A robot stand tips most easily toward its working sides. This arm carries a levelling foot out beyond the leg. Distances count from the leg's outer face, heights from the floor.

- Inner end: welded flat against an upright plate 10 mm thick, which reaches 100 mm out and is full width from 12 to 122 mm up. The corner between plate and leg holds a weld, so stay 8 mm clear of the leg.
- Outer end: a levelling foot with a vertical M12 stud, 455 mm out. The stud's thread starts 32 mm up and ends 126 mm up. A nut 10.8 mm high goes under the arm and another on top, and the foot's own hexagon ends 26 mm up.
- Load: 3.5 kN upward at the foot.
- Nothing may project more than 500 mm.
- Indoor factory floor. 1,200 a year.

This is a cantilever. From the foot to the plate's outer edge is 455 − 100 = 355 mm, so the bending moment is 3.5 kN × 355 mm = 1,240 N m.

The stud's thread is 94 mm long, and the nuts take 21.6, which leaves about 72 for the arm and for adjustment. A flat bar 60 high and 30 wide, set on edge, has a section modulus of 30 × 60² / 6 = 18,000 mm³. The stress is 69 MPa, under a third of the yield of S235. That steel also welds readily to the plate.

The bar is sawn to 477 mm. It starts 10 mm from the leg, clear of the weld in the corner, and overlaps the plate by 90 mm. It ends 32 mm beyond the foot. One 13.5 mm hole, drilled through the full height, takes the stud. Nothing else needs machining. But the outer end stands at ankle height, and hands reach it to set the foot; as the saw leaves them, its edges are sharp. All four are broken by 0.5 mm before the arm is welded on.

The part in build123d (millimetres):

```python
"""Outrigger. x counts from the leg's outer face; z = 0 is the bar's mid-height, 78 mm above the floor."""

import math
from typing import NamedTuple
from build123d import *

STOCK = 3  # left on cast faces that are machined
LEAD = 0.8  # chamfer at the mouth of a seat
EDGE = 0.5  # break on a cut edge that a hand meets
DRILL_POINT = 140


class Thread(NamedTuple):
    pitch: float
    clearance: float
    head: float
    key: float


M = {3: Thread(0.5, 3.4, 5.5, 2.5), 4: Thread(0.7, 4.5, 7, 3), 5: Thread(0.8, 5.5, 8.5, 4), 6: Thread(1, 6.6, 10, 5),
     8: Thread(1.25, 9, 13, 6), 10: Thread(1.5, 11, 16, 8), 12: Thread(1.75, 13.5, 18, 10), 16: Thread(2, 18, 24, 14)}
OUTRIGGER_W = 30
OUTRIGGER_H = 60
OUTRIGGER_START, OUTRIGGER_END, OUTRIGGER_FOOT = 10, 487, 455  # from the leg's outer face


def belt(circles):
    """The outline of a belt laid anticlockwise round circles (x, y, r); a negative r bends it inward."""
    runs = []
    for (x0, y0, r0), (x1, y1, r1) in zip(circles, circles[1:] + circles[:1]):
        way = math.atan2(y1 - y0, x1 - x0) - math.asin((r1 - r0) / math.hypot(x1 - x0, y1 - y0))
        right = Vector(math.sin(way), -math.cos(way))
        runs.append((Vector(x0, y0) + right * r0, Vector(x1, y1) + right * r1))
    with BuildSketch() as outline:
        with BuildLine():
            for (a, b), (c, _) in zip(runs, runs[1:] + runs[:1]):
                Line(a, b)
                TangentArc(b, c, tangent=b - a)
        make_face()
    return outline.face()


def pad(w, h, r, x=0, y=0):
    return belt([(x + i * (w / 2 - r), y + j * (h / 2 - r), r) for i, j in ((1, 1), (-1, 1), (-1, -1), (1, -1))])


def arc_slot(r, first, last, width, centre=(0, 0)):
    with BuildSketch() as slot:
        with BuildLine(mode=Mode.PRIVATE) as line:
            CenterArc(centre, r, first, last - first)
        SlotArc(line.edge(), width)
    return slot.face()


def turned(*profile):
    """A body of revolution about z from (diameter, z) or (diameter, z, corner radius) points."""
    with BuildPart() as body:
        with BuildSketch(Plane.XZ) as section:
            Polygon(*[(p[0] / 2, p[1]) for p in profile], align=None)
            for d, z, r in (p for p in profile if len(p) == 3):
                fillet(section.vertices().sort_by_distance((d / 2, z))[0], r)
        revolve()
    return body.part


class Cut(NamedTuple):
    """A machined feature at each of its places."""
    how: str  # face, pocket, seat (a fitting bore), spigot, slot, lead (a bore's chamfer), rim (an outline's), edge (a straight one's), drill, counterbore, ream or tap
    at: list
    size: float | tuple  # a diameter, or (width, height); an edge's length along x, with the metal toward +y
    depth: float = 0
    above: float = 0  # stock over the place, which is cleared too
    cored: float = 0  # the hole that is there already
    through: bool = False
    point: float = 0  # the cone that a twist drill leaves in a counterbore's floor
    arc: tuple = ()  # a slot's radius round its place, and its first and last angle
    corner: float = 10  # of an oblong
    span: float = 360  # of a round rim, evenly about its place's x


def tap_drill(m):
    return round((m - M[m].pitch) * 10 + 0.01) / 10


def edge_break(cut):
    """The groove that a chamfer mill's point runs along a rim or an edge."""
    def vee(at):
        return (at - 2 * EDGE, EDGE), (at + 2 * EDGE, -3 * EDGE), (at + 6 * EDGE, EDGE)

    with BuildPart() as chip:
        if cut.how == "edge":
            with BuildSketch(Plane.YZ):
                Polygon(*vee(-4 * EDGE), align=None)
            extrude(amount=cut.size / 2, both=True)
        elif isinstance(cut.size, tuple):
            with BuildSketch(Plane.XZ) as section:
                Polygon(*vee(cut.size[0] / 2), align=None)
            sweep(section.sketch, pad(*cut.size, cut.corner).outer_wire())
        else:
            with BuildSketch(Plane.XZ.rotated((0, 0, -cut.span / 2))) as section:
                Polygon(*vee(cut.size / 2), align=None)
            revolve(section.sketch, revolution_arc=cut.span)
    return chip.part


def cutter_shape(cut):
    d, top = cut.size, cut.above
    if cut.how in ("rim", "edge"):
        return edge_break(cut)
    if isinstance(d, tuple):
        return Solid.extrude(pad(*d, cut.corner).moved(Pos(0, 0, -cut.depth)), (0, 0, cut.depth + top))
    if cut.how == "slot":
        return Solid.extrude(arc_slot(*cut.arc, d), (0, 0, -cut.depth))
    if cut.how == "spigot":
        return turned((d - 2 * LEAD, 0), (d, -LEAD), (d, -cut.depth), (d + 4 * STOCK, -cut.depth), (d + 4 * STOCK, 0))
    wall = [(d, top), (d, -cut.depth), (0, -cut.depth - cut.point)]
    if cut.how == "lead":
        wall = [(d + 2 * LEAD, 0), (d, -LEAD), (0, -LEAD)]
    elif cut.how == "seat":
        wall[:1] = [(d + 2 * LEAD, 0), (d, -LEAD)]
    elif cut.how in ("tap", "ream") and not cut.through:
        pilot, run_out = (tap_drill(d), 3 * M[d].pitch) if cut.how == "tap" else (d - 0.1, 2)
        point = pilot / 2 / math.tan(math.radians(DRILL_POINT / 2))
        wall[2:] = [(pilot, -cut.depth), (pilot, -cut.depth - run_out), (0, -cut.depth - run_out - point)]
    return turned((0, wall[0][1]), *wall)


def machine(cuts):
    """Takes the listed features off the part that is being built."""
    add([shape.moved(place) for cut in cuts for shape in [cutter_shape(cut)] for place in cut.at], mode=Mode.SUBTRACT)


def holes(at, m, depth, above=0):
    return Cut("drill", at, M[m].clearance, depth, above, through=True)


OUTRIGGER_CUTS = [holes([Pos(OUTRIGGER_FOOT, 0, OUTRIGGER_H / 2)], 12, OUTRIGGER_H)]

with BuildPart() as bar:
    with BuildSketch(Plane.YZ.offset(OUTRIGGER_START)):
        Rectangle(OUTRIGGER_W, OUTRIGGER_H)
    extrude(amount=OUTRIGGER_END - OUTRIGGER_START)
    machine(OUTRIGGER_CUTS)
    chamfer(bar.faces().sort_by(Axis.X)[-1].edges(), EDGE)  # the sawn edges of the outer end

result = bar.part
```
